This member joins the two legs on one side of a survey drone to its two cross beams. Datum is its middle.

The beams are centred 205 mm to each side. It lies on each beam's floor, 2 mm thick, and passes openings 15.6 mm wide and 15.3 mm high in webs whose outer faces are 22.3 mm from the beam's centre. Each floor has two M3 holes, 9 mm either side of that centre, reached by a key from above.

Leg fittings, and a block in each beam, straddle it in channels 15.3 mm wide. M3 bolts cross it at mid-height, at ±82 and ±276 mm. The outer channels end at 290.5 mm and the leg posts begin at 295 mm.

In a hard landing a post pushes up with 61 N at 300 mm. A 35 N side force at the foot, 275 mm below, twists the member. Carbon fibre is beyond our shop. Sixty a year, for outdoor use.

Twist comes first: 35 N × 275 mm = 9.6 N m. A closed square tube, 15 × 15 × 1 mm, carries it at 9,600 / (2 × 14² × 1) = 24 MPa, and fills the openings with little play. It is 580 mm long, so it fills each outer channel but for 0.5 mm and stops 5 mm short of the posts.

Bending is worst at the outer floor screw, 214 mm from the middle. There 61 N × 86 mm = 5.2 N m acts on a section cut to about 170 mm³, which gives 31 MPa. Aluminium 6061-T6 is ample for both.

Each floor screw clamps the lower wall only. That wall has a 3.4 mm hole, and the upper one a 6.5 mm hole that lets the head and its key through. The cross holes are 5.1 mm, to take a sleeve round each M3 bolt; the sleeve carries the bolt's pull, which would otherwise squeeze the thin walls. The tube is sawn, drilled in a jig and anodised.

CAD program (build123d, mm):

```python
"""Leg bar."""

from build123d import *

INNER_Y = 205
M3_CLEAR = 3.4
DRIVER_HOLE = 6.5
BAR = 15
BAR_WALL = 1
BAR_L = 580
BAR_BOLT_Y = 9
SLEEVE_D = 5  # a sleeve through the bar takes the pull of each cross bolt
HEAD_Y = 276
BRACKET_Y = -82
UP = (Align.CENTER, Align.CENTER, Align.MIN)
SIDES = (-1, 1)


def both(values):
    return [s * v for v in values for s in SIDES]


with BuildPart() as bar:
    with BuildSketch(Plane.XZ):
        Rectangle(BAR, BAR)
        Rectangle(BAR - 2 * BAR_WALL, BAR - 2 * BAR_WALL, mode=Mode.SUBTRACT)
    extrude(amount=BAR_L / 2, both=True)
    with Locations(*[(0, y + k) for y in both([INNER_Y]) for k in both([BAR_BOLT_Y])]):  # the screws clamp the lower wall only
        Hole(M3_CLEAR / 2)
        Cylinder(DRIVER_HOLE / 2, BAR, align=UP, mode=Mode.SUBTRACT)
    with Locations(*[Pos(0, y, 0) * Rot(0, 90, 0) for y in both([HEAD_Y, BRACKET_Y])]):
        Hole((SLEEVE_D + 0.1) / 2)

result = bar.part
```
